This door closes the battery bay in the underside of a floor-cleaning robot. Datum: centre of the door opening, on the outer face; y points rearward.
- Opening 99.5 x 41.5 mm with 9.25 mm corners and a ledge 2 mm deep.
- Screw bosses at x ±45, y 0.5, with 1.7 mm pilots for 2.2 mm screws. Round each, a cup 7.9 mm across reaches 3.3 mm deep.
- Behind the ledge is the bay, 78 x 38 mm, centred at y 1.3.
- A caster well, 24.9 mm in radius at the outer face, is centred at y −43.5 and cuts into the opening's front edge.
- The 0.2 kg battery rests on the door through foam, 60 mm long. Allow 5 g when the robot is set down.
- Nothing may catch on rugs. Owners open it with a screwdriver.
- 50,000 a year.

Five times the battery's weight is 10 N, spread over 60 mm between screws 90 apart. That bends the middle with 150 N·mm. A 2 mm plate, 39 mm wide where the caster well bites into it, sees 6 MPa. ABS carries that easily, so the door is a flat injection moulding without stiffening ribs.

It measures 99 x 41 mm, which leaves a seam of 0.25 mm all round. The front edge follows the well at 25 mm radius.

Screw heads need depth that a 2 mm plate doesn't have. Round each hole the plate grows a boss 7.5 mm across and 1.3 mm high, which sits in the chassis's cup. The head sinks 1.8 mm, practically flush, and still has 1.5 mm of plastic under it.

Two ribs, 3 mm high and 77.2 mm apart over their outer faces, drop into the 78 mm bay first and guide the door sideways, with 0.4 mm of play a side. The bosses then centre it before the screws go in, as they have only 0.2 mm all round in their cups.

CAD program (CadQuery, mm):

```python
"""Battery door, placed as in the robot: the brief's datum lies at (0, -66.5, 8), and z points up into the robot."""

import cadquery as cq

WALL = 2.0
SMALL_CLEAR = 2.4
UNDER = 8.0
FLOOR = UNDER + WALL
HATCH = (49.5, -87.0, -46.0, 9.0)  # battery door: half width, front, rear, corner
HATCH_SCREW, HATCH_SEAT, HATCH_CUP = (45, -66), 9.8, 11.3
PACK_Y = -65.2
CASTER_Y = -110.0
CASTER_WELL_R = 23.5


def pair(*points):
    """Each point and its mirror image across the robot's middle."""
    return [(s * x, y) for x, y in points for s in (1, -1)]


def discs(points, d, z0, z1):
    return cq.Workplane("XY", origin=(0, 0, z0)).pushPoints(points).circle(d / 2).extrude(z1 - z0)


half, front, rear, corner = HATCH

door = (
    cq.Workplane("XY", origin=(0, 0, UNDER))
    .center(0, (front + rear) / 2)
    .rect(2 * half, rear - front)
    .extrude(WALL)
    .edges("|Z")
    .fillet(corner)
    .cut(discs([(0, CASTER_Y)], 2 * CASTER_WELL_R + 3, UNDER, FLOOR))
)

door = (
    door.union(discs(pair(HATCH_SCREW), 7.5, FLOOR, HATCH_CUP))
    .cut(discs(pair(HATCH_SCREW), 4.8, UNDER, HATCH_SEAT))
    .cut(discs(pair(HATCH_SCREW), SMALL_CLEAR, UNDER, HATCH_CUP))
)

# guides the door into the bay
guides = (
    cq.Workplane("XY", origin=(0, 0, FLOOR))
    .pushPoints(pair((38, PACK_Y)))
    .rect(1.2, 30)
    .extrude(3)
)

result = door.union(guides)
```
